Please design the rotor core for our four-pole induction motor, 150 a year, one per motor. It gives 9.5 N m at 320 rpm in a field that turns at 360 rpm.

The stator round it has an 84 mm bore, 36 slots and a length of 160 mm; the air gap is 0.35 mm. The rotor core covers the same length.

The shaft's seat is 34.04 mm in diameter, with a 39 mm shoulder under the core's lower end. A key 10 mm wide and 50 mm long, with round ends, sits at mid-length and stands 3 mm out of the seat.

An aluminium cage is cast into the core. Its end rings, 52 mm inside and 82 mm outside, lie against both end faces. The motor is closed and runs warm, and the torque should be smooth, because the roller spreads glue.

The field moves through the rotor at slip frequency, so the core is stacked from laser-cut electrical steel sheets and welded. It is ground only after the cage has been cast, to 83.3 mm, which sets the 0.35 mm gap.

There are 28 slots for the bars, from 28 to 40.6 mm radius and widening from 3 to 5 mm. They are closed: about 1 mm of steel remains outside them. That bridge holds the melt in, and the final grinding meets only steel.

The slots twist by 10 degrees over the length, which is one stator slot. Each bar thus always spans a whole slot pitch, and the pull of the slot mouths evens out.

The 34 mm bore shrinks onto the shaft with 0.04 mm interference. A straight keyway, 3.3 mm deep, backs it up: 9.5/0.017 = 559 N on 3 x 40 mm of flank is only 4.7 MPa.

The part in CadQuery (millimetres):

```python
"""Rotor core."""

import cadquery as cq

ROTOR_KEY = (10, 8, 50, 5)
STATOR_BORE = 84
STACK = 160
AIR_GAP = 0.35
SLOTS = 36
BARS, BAR, SKEW = 28, [(28, 1.5), (40.6, 2.5)], 360 / SLOTS
ROTOR_D, ROTOR_SEAT = STATOR_BORE - 2 * AIR_GAP, 34


def slot_ring(count, slot):
    (r0, w0), (r1, w1) = slot
    outline = cq.Wire.makePolygon(
        [cq.Vector(r0, -w0), cq.Vector(r1, -w1), cq.Vector(r1, w1), cq.Vector(r0, w0)],
        close=True,
    )
    return (
        cq.Workplane("XY")
        .polarArray(0, 0, 360, count)
        .eachpoint(lambda loc: outline.moved(loc), True)
    )


def cage_bars():
    """The rotor's bars, skewed by one stator slot."""
    return slot_ring(BARS, BAR).twistExtrude(STACK, SKEW, combine=False)


keyway = cq.Workplane("XY").box(
    ROTOR_SEAT / 2 + 3.3, ROTOR_KEY[0], STACK, centered=(False, True, False)
)

core = (
    cq.Workplane("XY")
    .circle(ROTOR_D / 2)
    .circle(ROTOR_SEAT / 2)
    .extrude(STACK)
    .cut(keyway)
    .cut(cage_bars())
)

result = core
```
